The door of a 1000 °C furnace needs an insulating stopper, 3,600 a year, that closes the chamber's mouth without a gasket and swings clear of it. Take as datum the inner face of the door's 1.5 mm liner, which has a 301 × 211 mm opening: a support lies 36 mm behind it and the mouth's flat face, 304 × 206 mm, 5.5 mm in front. In that face is a recess 250 × 150 mm and 8 mm deep, whose floor opens 232 × 138 mm and narrows to 200 × 120 mm over the next 46 mm. The hinge axis is upright, 234 mm to the left of the mouth's centre and 10.5 mm behind the datum, and the latch, 430 mm from that axis, pulls the door home with up to 350 N.

Ceramic fibre board insulates, stands the heat and is firm enough to seal on. It is milled from one side in one set-up, so every step faces the chamber.

A rim 300 × 210 mm lands on the mouth's face. Their contact is about 23,700 mm². The latch pulls 430 mm from the hinge and the rim's centre lies at 234 mm, so the rim is pressed with 350 × 430 / 234 = 643 N, or 0.027 MPa. Inside it, a 244 × 144 mm step enters the recess with 3 mm clear all round and breaks the straight path for heat.

The nose tapers from 224 × 130 to 192 × 108 mm over 37 mm. Its far edge lies 330 mm from the hinge and 58 mm ahead of it, so it swings out 5 mm as the door opens. The nose starts with 8 mm there, and the mouth widens on the way.

A 36 mm thick body fills the space back to the support. It is 242 mm high, so it catches behind the liner by over 15 mm at top and bottom.

The part in FreeCAD (millimetres):

```python
"""Door plug. Origin where the collar bears on the liner; z points into the chamber. The rim lands on the throat's face."""

import FreeCAD as App
import Part
from FreeCAD import Vector

SHEET = 1.5
THROAT_PROUD = 15
STEP_W, STEP_H, STEP_D, PLUG_GAP = 250, 150, 8, 3
MOUTH_R = 6
PLUG_R = 4
COLLAR = 16
DOOR_Y = -76
LINER_Y = -19
PAN_D = LINER_Y - SHEET - DOOR_Y
AIR_GAP = 18
PLUG_W, PLUG_H, PLUG_L, PLUG_ROOT, PLUG_TIP = 300, 210, 37, (224, 130), (192, 108)
PLUG_RIM, PLUG_EDGE = SHEET - LINER_Y - THROAT_PROUD, 1.5
PLUG_STEP = PLUG_RIM + STEP_D - PLUG_GAP
TOL = 1e-4


def block(w, h, start, end):
    """A square feature along z."""
    return Part.makeBox(w, h, abs(end - start), Vector(-w / 2, -h / 2, min(start, end)))


def rectangle(w, h, z):
    """A centred rectangular wire at height z."""
    x, y = w / 2, h / 2
    return Part.makePolygon([Vector(-x, -y, z), Vector(x, -y, z), Vector(x, y, z), Vector(-x, y, z), Vector(-x, -y, z)])


collar = block(PLUG_W, PLUG_H + 2 * COLLAR, 0, SHEET + AIR_GAP - PAN_D)

rim = block(PLUG_W, PLUG_H, 0, PLUG_RIM)
rim = rim.makeChamfer(PLUG_EDGE, [e for e in rim.Edges if abs(e.CenterOfMass.z - PLUG_RIM) < TOL])

step = block(STEP_W - 2 * PLUG_GAP, STEP_H - 2 * PLUG_GAP, 0, PLUG_STEP)
uprights = [e for e in step.Edges if abs(e.CenterOfMass.z - PLUG_STEP / 2) < TOL]
step = step.makeFillet(MOUTH_R - PLUG_GAP, uprights)

nose = Part.makeLoft([rectangle(*PLUG_ROOT, PLUG_STEP), rectangle(*PLUG_TIP, PLUG_STEP + PLUG_L)], True, True)

plug = collar.multiFuse([rim, step, nose]).removeSplitter().Solids[0]

# the nose's root, where it meets the step
root = [
    e
    for e in plug.Edges
    if abs(e.CenterOfMass.z - PLUG_STEP) < TOL
    and abs(e.CenterOfMass.x) < PLUG_ROOT[0] / 2 + TOL
    and abs(e.CenterOfMass.y) < PLUG_ROOT[1] / 2 + TOL
]
plug = plug.makeFillet(PLUG_R, root)

result = plug
Part.show(result)
```
